Two towing eyes sit on the front tube of a compact tracked machine. Each is a narrow channel made of two mirror-image halves that are welded together on the eye's middle plane. Design the right half.

- The front tube is 38 mm round and lies across the machine; its axis is the datum. The eye is welded to its front and top.
- A tow hook up to 38 mm wide goes between the two sides, on a 16 mm pin.
- The pin must be far enough ahead of the tube for the hook to turn: at least 55 mm.
- Each eye is pulled forward with 1.5 kN, so 750 N a half, up to 30° to the side.
- Exposed to branches and rain.
- Yearly need: 600.

The cheek is much deeper than half the channel's width, and a press brake could not close both sides of such a narrow channel. So each half has one cheek and one flange, folded once, and the weld runs down the middle of the web.

I use 5 mm S235. The cheek's inner face is 20 mm from the middle plane, which gives the hook 40 mm. An 18 mm hole lies 59 mm ahead of the tube's axis and 25 mm above it, with 10 mm of plate in front of it. Tear-out is 750 / (2 × 10 × 5) = 7.5 MPa. At 30° the hook slides along its pin and leans on one cheek, which then takes the whole sideways pull of 1500 × sin 30° = 750 N. The pin is 40 mm ahead of the tube's front, and the cheek is 55 mm high there, so it bends with 750 × 40 / (55 × 5² / 6) = 131 MPa. S235 yields at 235 MPa, so it holds.

The web sits under the hook, on the lower front edge. A round notch seats the cheek on the tube. Outer corners are rounded so branches slide off.

CAD program (CadQuery, mm):

```python
"""Right eye half."""

import math
import cadquery as cq

TUBE_D = 38
LUG_T = 5
GAP = 40
BEND_R = 5

# the cheek's corners, in x and z; the web is folded from the first edge
cheek = [(-56, -8), (-22, -20), (0, 10), (0, 41), (-78, 44), (-78, 14)]
(x0, z0), (x1, z1) = cheek[:2]
inner, outer = GAP / 2, GAP / 2 + LUG_T
bend_y = inner - BEND_R  # the bend's axis, from the web's middle and from the fold line
bend_h = BEND_R + LUG_T / 2

# across the fold: local x is +y, local y points into the cheek
fold = cq.Plane(origin=(x0, 0, z0), xDir=(0, 1, 0), normal=(x1 - x0, 0, z1 - z0))


def on_bend(r):
    """The middle of the bend's arc of radius r."""
    return bend_y + r * math.sqrt(0.5), bend_h - r * math.sqrt(0.5)


def make_right_eye_half():
    """The right half of a towing eye, about the front tube's axis; -x is ahead."""
    eye = cq.Workplane("XZ", origin=(0, outer, 0)).polyline(cheek).close().extrude(LUG_T)
    for (x, z), r in ((cheek[3], 8), (cheek[4], 19), (cheek[5], 16)):
        eye = eye.edges("|Y").edges(cq.selectors.NearestToPointSelector((x, inner + LUG_T / 2, z))).fillet(r)

    # the flat of the cheek ends where the bend begins
    below_bend = (
        cq.Workplane(fold)
        .moveTo(inner - 1, -10)
        .lineTo(outer + 1, -10)
        .lineTo(outer + 1, bend_h)
        .lineTo(inner - 1, bend_h)
        .close()
        .extrude(100, both=True)
    )

    # a brake can't close so deep a channel: two halves are welded down the web
    web = (
        cq.Workplane(fold)
        .moveTo(0, -LUG_T / 2)
        .lineTo(bend_y, -LUG_T / 2)
        .threePointArc(on_bend(BEND_R + LUG_T), (outer, bend_h))
        .lineTo(inner, bend_h)
        .threePointArc(on_bend(BEND_R), (bend_y, LUG_T / 2))
        .lineTo(0, LUG_T / 2)
        .close()
        .extrude(math.hypot(x1 - x0, z1 - z0))
    )
    eye = eye.cut(below_bend).union(web)

    holes = cq.Workplane("XZ", origin=(0, 30, 0))
    eye = eye.cut(holes.circle((TUBE_D + 0.2) / 2).extrude(60))
    return eye.cut(holes.moveTo(-59, 25).circle(18 / 2).extrude(60, combine=False))


result = make_right_eye_half()
```
